Please design the seal between a robot's hull and its removable deck.

The hull's opening is 188 mm wide and 430 mm long. A ledge 4 mm wide runs round inside it, 2 mm below the deck's underside. The deck itself rests on solid metal outside the opening, so that 2 mm gap is fixed.

The deck is only 1.5 mm aluminium. Along the sides its screws stand up to 160 mm apart, but there the arm's 7 mm thick rails lie on it and stiffen it. Across the ends it is bare and its screws stand up to 120 mm apart, so a stiff seal would bow it up between them. Two 12.2 mm holes for the antennas' leads go through the deck, centred 86 mm to either side of the hull's middle line. It is taken off for service and goes back on with the same seal. Outside there is rain, mud and dust; inside are electronics. A breather keeps the pressure difference to about 1 kPa.

Quantity: 40 a year.

A thin deck with bare spans of 120 mm between its screws can press only lightly, so the seal has to be soft. I use closed-cell EPDM foam, which yields under little force and does not soak up water.

The sheet is 3 mm thick. In the fixed 2 mm gap it is squeezed by a third. Since the deck stops on metal, tightening the screws harder cannot crush the foam further, and it can be used again.

The shape is a plain frame, 188 × 430 mm outside and 4 mm wide, so it fills the ledge exactly and the edge of the opening locates it. The inner corners have a 1 mm radius. It is cut in one piece, because a joint in a strip this narrow would be the first place to leak. Laser cutting suits the quantity and needs no die. The foam must be free of chlorine, so neoprene, PVC and blends with them are out: under the laser they give off hydrogen chloride, which is poisonous and corrodes the machine.

At 86 mm from the middle line, the deck's two antenna holes overlap the seal. They reach 92.1 mm and the foam starts at 90 mm, so only 1.9 mm of its 4 mm width would seal there. The frame cannot avoid them, since the ledge under it is no wider. I therefore ask the deck's designer to move the antennas and their holes 3 mm inward, to 83 mm from the middle line; the holes then clear the foam by 0.9 mm and the frame stays plain.

The model, in build123d:

```python
"""Deck gasket."""

from build123d import *

HULL_IN = 94
FOAM_T = 3
LIP_W = 4
HATCH_Y = 215
ABOVE = (Align.CENTER, Align.CENTER, Align.MIN)
CUT = Mode.SUBTRACT


def pad(width, height, radius, plane=Plane.XY, spots=((0, 0),)):
    with BuildSketch(plane) as sketch:
        with Locations(*spots):
            RectangleRounded(width, height, radius)
    return sketch.sketch


with BuildPart() as piece:
    Box(2 * HULL_IN, 2 * HATCH_Y, FOAM_T, align=ABOVE)
    extrude(pad(2 * (HULL_IN - LIP_W), 2 * (HATCH_Y - LIP_W), 1), FOAM_T, mode=CUT)

result = piece.part
```
